A sliding stainless post, 18 mm in diameter, is locked by an M6 wing bolt that points square at its side; the bolt's hard tip would burr the post. This part goes between them. From the post's surface outward, it passes a 5.5 mm hole in a bronze bush wall 2.2 mm thick, then enters the M6 thread in which the bolt runs. The bolt is tightened by hand to about 1.2 N m, which presses with some 1,000 N, and the post must hold against a 54 N jet thrust. The pad is dropped in through the thread and must come out the same way. It gets wet; 300 a year.

The pad has to be softer than the post, so that the pad takes the marks. Free-cutting brass does that, stands water, and is turned and parted from bar in one go.

It must pass the M6 thread, whose core is about 4.9 mm, so the body is 4.8 mm. With a length of 4 mm it reaches through the 2.2 mm bush wall and keeps its back end in the thread, where it can't tip.

The front 2 mm is reduced to 3.8 mm. The flat nose beds into the round post under load and may spread; this leaves it room to do so and still come out through the thread. Flat on round, it first touches along a strip only some 0.4 mm wide and 3.8 mm long, where 1,000 N would press with about 640 MPa. That is past the brass's yield of about 300 MPa, so the nose flattens there and the strip widens; the full face of 11.3 mm², at 88 MPa, would bear only once it had bedded 0.2 mm deep. At a friction of 0.15 the nose alone holds 150 N, nearly three times the jet's thrust.

The part in build123d (millimetres):

```python
"""Lock pad."""

from build123d import *

LOCK_PAD_D, LOCK_PAD_L, LOCK_NOSE_D, LOCK_NOSE_L = 4.8, 4, 3.8, 2


def turned(*corners):
    """Half section of a turned piece, from (diameter, z) corners."""
    with BuildSketch(Plane.XZ) as section:
        with BuildLine():
            Polyline([(d / 2, z) for d, z in corners], close=True)
        make_face()
    return section.sketch


with BuildPart() as part:
    revolve(turned((0, 0), (LOCK_NOSE_D, 0), (LOCK_NOSE_D, LOCK_NOSE_L), (LOCK_PAD_D, LOCK_NOSE_L + (LOCK_PAD_D - LOCK_NOSE_D) / 2),
                   (LOCK_PAD_D, LOCK_PAD_L), (0, LOCK_PAD_L)), Axis.Z)

result = part.part
```
